- Catches acid droplets in the vent plug of a lead-acid cell, so that they run back while gas passes.
- Two identical pieces are stacked in one chamber. Together they must leave the gas no straight way up.
- Datum: the chamber's floor, on its axis. The chamber is 26 mm across there, 26.4 mm at its top and 14.5 mm high.
- Gas enters, and acid drains, through a 16 mm throat in the middle of the floor.
- A porous ceramic disc closes the top. The pieces must not press on it.
- They are dropped in loose, and must keep their positions relative to each other when the plug is turned or washed.
- Hydrogen, oxygen and sulfuric acid mist for 15 years.
- 40,000 pieces a year, two to a plug.

One shape has to do both jobs, so each piece is a shallow cup with two slots in its floor, and the upper one is turned by 90°. The slots are 10 x 2.5 mm, 6 mm either side of the centre. Seen from above, the crossed pairs miss each other by 0.7 mm, so the gas has to turn between the floors and droplets strike the plastic.

Two dogs under each floor, 5 mm wide and 1.2 mm high, fix the quarter turn. They drop into 5.3 mm notches in the rim below. On the lower cup they stand on the chamber's floor and leave a 1.2 mm gap, through which acid drains to the throat.

Each cup is 6.5 mm high. The stack takes 1.2 + 2 x 6.5 = 14.2 mm, which leaves 0.3 mm under the disc.

PP withstands the acid, and injection moulding forms slots, dogs and notches in one shot. The outside is 25.7 mm at the rim and narrows downward, so the cup drops in freely and leaves its mould.

The model, in CadQuery:

```python
"""Baffle. A slotted cup. Two are stacked crosswise, so that the gas turns and its droplets run back.
Origin on the axis, under the cup's floor: 1.2 mm above the chamber's floor for the lower cup, 7.7 mm for the upper."""

from math import radians, tan
import cadquery as cq

DRAFT = 0.5  # only the default of lean(); this part's tapers all use MOULD_DRAFT
MOULD_DRAFT = 0.75
CHAMBER_D = 26
PLUG_PLAY = 0.3
BAFFLE_H, BAFFLE_WALL, SLOT_L, SLOT_W, SLOT_PITCH = 6.5, 1.6, 10, 2.5, 12
DOG_W, DOG_H = 5, 1.2  # keys one baffle across the other


def lean(height, angle=DRAFT):
    return height * tan(radians(angle))


def boss(d, z, height, angle=MOULD_DRAFT):
    """A round of diameter d at z, narrowing upward or downward."""
    return cq.Workplane(
        obj=cq.Solid.makeCone(
            d / 2,
            d / 2 - lean(abs(height), angle),
            abs(height),
            cq.Vector(0, 0, z),
            cq.Vector(0, 0, height),
        )
    )


bore = CHAMBER_D - 2 * BAFFLE_WALL

# Two dogs under the floor drop into two notches in the rim of the next
dogs = (
    cq.Workplane("XY")
    .rect(CHAMBER_D, DOG_W)
    .extrude(-DOG_H)
    .cut(cq.Workplane("XY").circle(bore / 2).extrude(-DOG_H))
)
notches = cq.Workplane("XY", origin=(0, 0, BAFFLE_H)).rect(DOG_W + PLUG_PLAY, CHAMBER_D).extrude(-DOG_H - PLUG_PLAY)
slots = (
    cq.Workplane("XY")
    .pushPoints([(0, -SLOT_PITCH / 2), (0, SLOT_PITCH / 2)])
    .slot2D(SLOT_L, SLOT_W)
    .extrude(BAFFLE_WALL)
)

baffle = (
    cq.Workplane("XY")
    .circle(CHAMBER_D / 2)
    .extrude(BAFFLE_H)
    .union(dogs)
    .intersect(boss(CHAMBER_D - PLUG_PLAY, BAFFLE_H, -BAFFLE_H - DOG_H))
    .cut(boss(bore, BAFFLE_H, BAFFLE_WALL - BAFFLE_H))
    .cut(notches)
    .cut(slots)
)

result = baffle
```
